- Middle deck of an electronics stack. It carries one battery cell in a holder, about 55 g together.
- Datum: centre of the stack.
- Posts: M3 studs at (±28, ±34), with 5.5 hexagons pressing from above and below.
- Holder: 77 x 21 on the deck, along x. M2 countersunk screws at x = ±18, with nuts below. Their cones reach 0.3 into the deck, 2.6 wide at its surface.
- Two cable ties, 2.5 x 1, go round cell, holder and deck at x = ±10.
- A frame slides down over the stack: inner faces at ±41.5 both ways, and corner blocks where |x| > 35 and |y| > 31.5.
- Battery leads pass beside the holder from y = 19 outward, between the posts.
- Twenty a year, indoors.

With only 0.55 N to carry, a flat plate is enough. I take 1.5 mm 5052-H32 sheet and laser cut it, so there is nothing to bend.

The outline follows the neighbours. A spine of 77 x 32 mm lies under the whole holder, and its edge at y = 16 leaves the lead path free. Two cross arms, 10 mm wide and 78 mm long, reach the posts. They end at x = 33 and y = 39, so the frame passes by 2 mm or more. Outer corners have 2 mm radii.

Post holes are 3.4 mm. The holder's screw holes are 3 mm, wider than an M2 needs, so that the cone of the head seats in the holder and not on the edge of the sheet. Four slots of 5.5 x 2 mm lie right against the holder's sides, so the ties pull straight down and can slide only a little.

CAD program (CadQuery, mm):

```python
"""Battery tray. Middle deck of the stack"""

import cadquery as cq

M3_CLEAR = 3.4
BOARD_R = 2
POST_X, POST_Y = 28, 34
TRAY_T, TRAY_SPINE, TRAY_ARM = 1.5, 32, 10
POSTS = [(x * POST_X, y * POST_Y) for x in (-1, 1) for y in (-1, 1)]
HOLDER_L = 77
HOLDER_W = 21
HOLDER_PITCH = 36
HOLDER_CLEAR = 3  # in the tray; it clears the cone of a screw's head, so that this seats in the holder
TIE_PITCH, TIE_W, TIE_T = 20, 2.5, 1
PH_PITCH = 2


def pins(ways, pitch=PH_PITCH):
    return [((k - (ways - 1) / 2) * pitch, 0) for k in range(ways)]


tray = (
    cq.Workplane("XY")
    .rect(HOLDER_L, TRAY_SPINE)
    .extrude(TRAY_T)
    .pushPoints([(-POST_X, 0), (POST_X, 0)])
    .rect(TRAY_ARM, 2 * POST_Y + TRAY_ARM)
    .extrude(TRAY_T)
    .edges("|Z")
    .fillet(BOARD_R)
)
tray = (
    tray.pushPoints(POSTS)
    .circle(M3_CLEAR / 2)
    .cutBlind(TRAY_T)
    .pushPoints(pins(2, HOLDER_PITCH))
    .circle(HOLDER_CLEAR / 2)
    .cutBlind(TRAY_T)
    .rarray(TIE_PITCH, HOLDER_W + 2 * TIE_T, 2, 2)
    .slot2D(TIE_W + 3 * TIE_T, 2 * TIE_T)
    .cutBlind(TRAY_T)
)

result = tray
```
